A transformer's voltage selector hangs under the tank's steel cover, in oil. Its fixed body carries the contacts and guides the shaft. Heights are from the cover's top.

- The cover is 7.9 mm thick with a 43 mm hole. A pin under it, 6 mm in diameter and 12 mm long, stands 48 mm from the axis; its weld flange is 7.5 mm across and 1 mm thick.
- A nut M42 x 3, 22 mm high, holds the body from above. An indexing head with a 36 mm bore sits above the nut, located by two opposed M6 set screws 33 mm up.
- The shaft is 19.9 mm in diameter, with a 28 mm collar whose top is at -30.2; a clip retains it at +52. Two O-rings on it, 16 x 2.5 mm, at +10 and +30, seal in the body's bore.
- Eighteen contacts on M6 studs stand on a 75 mm radius: three groups of six, 18° apart. Their 14 mm heads hang from -84.
- The rotor's lid is at -85; its screw heads rise to -82, out to 48 mm radius.
- 10 kV on the contacts, 35 kV in test and 75 kV lightning impulse; 13 N m on the shaft.
- Oil-tight at the cover, with a flat nitrile gasket 70 mm across, 41 mm in the bore and 3 mm thick. 300 a year.

The body joins live contacts to an earthed cover, so it is one piece of phenolic laminate, turned as a bell. The bell's walls hold the contact flange well below the cover: the studs' tops stay 44 mm beneath the steel.

The neck is threaded M42 x 3 and goes through the cover. Its gasket lies in a recess 2.4 mm deep, so the 112 mm shoulder lands on steel and the squeeze is always the same. An 8 mm hole takes the cover's pin, which at 48 mm radius sees only 13 / 0.048 = 270 N.

Neck, thread and 20 mm shaft bore are cut in one chucking, so they run true. The bell's roof at -30 takes the shaft's collar. Its 100 mm mouth clears the lid's screw heads. The flange is 176 mm across and 14 mm thick, with eighteen 6.2 mm holes. Two flat seats in the neck take the set screws and line the head up with the contacts.

CAD program (OpenSCAD, mm):

```openscad
// Tap base. A bell that hangs from the cover by its M42 x 3 neck and carries the contacts on its flange.

$fn = 96;
eps = 0.01;

UNDERCUT_W = 2;
UNDERCUT_DEPTH = 0.75;
EDGE = 0.5;  // chamfer on turned edges
SEAL = 2.4;
COVER_T = 7.94;
STEM_D = 42;
STEM_PITCH = 3;
TAP_STEP = 18;
TAP_POSITIONS = 5;
TAP_PHASES = [60, 180, 300];
TAP_SHOULDER_D = 112;
TAP_SPIGOT_D = 36;
TAP_LAND_TOP = -6;
TAP_THREAD_TOP = 25;
TAP_NECK_TOP = 52;
TAP_RECESS_D = 80;
TAP_KEY_R = 48;
TAP_KEY_HOLE = 8;
TAP_KEY_DEPTH = 13;
TAP_FLANGE_D = 176;
TAP_FLANGE_Z = -84;
TAP_FLANGE_T = 14;
TAP_THRUST_Z = -30;
BELL_ROOF_D = 56;
BELL_ROOF_R = 3;
BELL_MOUTH_D = 100;
BELL_D = 120;
BELL_TOP = -26;
BELL_BLEND = 10;
BELL_EDGE = 2;
CONTACT_R = 75;
CONTACT_HOLE = 6.2;
SHAFT_D = 20;
SHAFT_PLAY = 0.1;
HEAD_Z = 27;
HEAD_SEAT = 39;
HEAD_SCREW_Z = (HEAD_Z + HEAD_SEAT) / 2;
HEAD_SCREW_SEAT = 6.1;
HEAD_SCREW_TIP_R = 15.5;
BOTH = [1, -1];

ARC_STEP = 7.5;  // degrees per facet of a rounded corner

function xy(p) = [p[0], p[1]];
function unit(v) = v / norm(v);

// Points of an arc of radius r that is tangent to the directions u and v out of corner p.
function arc(p, u, v, r) =
    let (half = acos(u * v) / 2,
         centre = p + unit(u + v) * r / sin(half),
         start = p + u * r / tan(half) - centre,
         from = atan2(start[1], start[0]),
         sweep = -sign(cross(u, v)) * (180 - 2 * half),
         n = ceil(abs(sweep) / ARC_STEP))
    [for (k = [0 : n]) centre + r * [cos(from + sweep * k / n), sin(from + sweep * k / n)]];

function corner(p, before, after, size) =
    let (u = unit(before - p), v = unit(after - p))
    size > 0 ? arc(p, u, v, size) : [p - size * u, p - size * v];

// A closed outline through the points; a third number rounds that corner, a negative one chamfers it.
function outline(points) =
    let (n = len(points))
    [for (i = [0 : n - 1])
        let (p = points[i])
        each len(p) == 3
            ? corner(xy(p), xy(points[(i + n - 1) % n]), xy(points[(i + 1) % n]), p[2])
            : [p]];

// A piece revolved about z from its half section (radius, height, corner as in outline).
module turned(points) {
    rotate_extrude($fn = 144)
        polygon(outline(points));
}

// Half section of an outside thread, from the undercut at its shoulder to the chamfer at its tip.
function male_thread(d, pitch, shoulder, tip) =
    let (lead = sign(tip - shoulder) * pitch,
         root = d / 2 - UNDERCUT_DEPTH * pitch,
         flank = UNDERCUT_DEPTH * lead,
         end = shoulder + UNDERCUT_W * lead)
    [[root, shoulder], [root, end], [d / 2, end + flank], [d / 2, tip - flank], [root, tip]];

module tap_bell() {
    top = TAP_FLANGE_Z + TAP_FLANGE_T;
    bore = SHAFT_D / 2;
    land = STEM_D / 2;
    spigot = (TAP_SPIGOT_D - SHAFT_PLAY) / 2;
    turned([
        [bore, TAP_THRUST_Z + 2],
        [bore + 1, TAP_THRUST_Z],
        [BELL_ROOF_D / 2, TAP_THRUST_Z, BELL_ROOF_R],
        [BELL_MOUTH_D / 2, top, BELL_BLEND],
        [BELL_MOUTH_D / 2, TAP_FLANGE_Z, BELL_EDGE],
        [TAP_FLANGE_D / 2, TAP_FLANGE_Z, BELL_EDGE],
        [TAP_FLANGE_D / 2, top, BELL_EDGE],
        [BELL_D / 2, top, BELL_EDGE],
        [TAP_SHOULDER_D / 2, BELL_TOP],
        [TAP_SHOULDER_D / 2, -COVER_T, -EDGE],
        // the gasket lies in a recess, and the shoulder lands on the cover
        [TAP_RECESS_D / 2, -COVER_T],
        [TAP_RECESS_D / 2, -COVER_T - SEAL],
        [land, -COVER_T - SEAL],
        [land, TAP_LAND_TOP],
        each male_thread(STEM_D, STEM_PITCH, TAP_LAND_TOP, TAP_THREAD_TOP),
        [spigot, TAP_THREAD_TOP],
        [spigot, TAP_NECK_TOP, -1],
        [bore, TAP_NECK_TOP]
    ]);
}

difference() {
    tap_bell();

    // a pin under the cover keeps it from turning
    translate([TAP_KEY_R, 0, -COVER_T - TAP_KEY_DEPTH])
        cylinder(d = TAP_KEY_HOLE, h = TAP_KEY_DEPTH + eps);

    // contact holes through the flange
    for (phase = TAP_PHASES, k = [0 : TAP_POSITIONS])
        rotate([0, 0, phase + TAP_STEP * (k - TAP_POSITIONS / 2)])
            translate([CONTACT_R, 0, TAP_FLANGE_Z - 1])
                cylinder(d = CONTACT_HOLE, h = TAP_FLANGE_T + 2);

    // the head's set screws enter these seats, which puts its notches in line with the contacts
    for (s = BOTH)
        translate([0, -s * HEAD_SCREW_TIP_R, HEAD_SCREW_Z])
            rotate([s * 90, 0, 0])
                cylinder(d = HEAD_SCREW_SEAT, h = TAP_SPIGOT_D / 2);
}
```
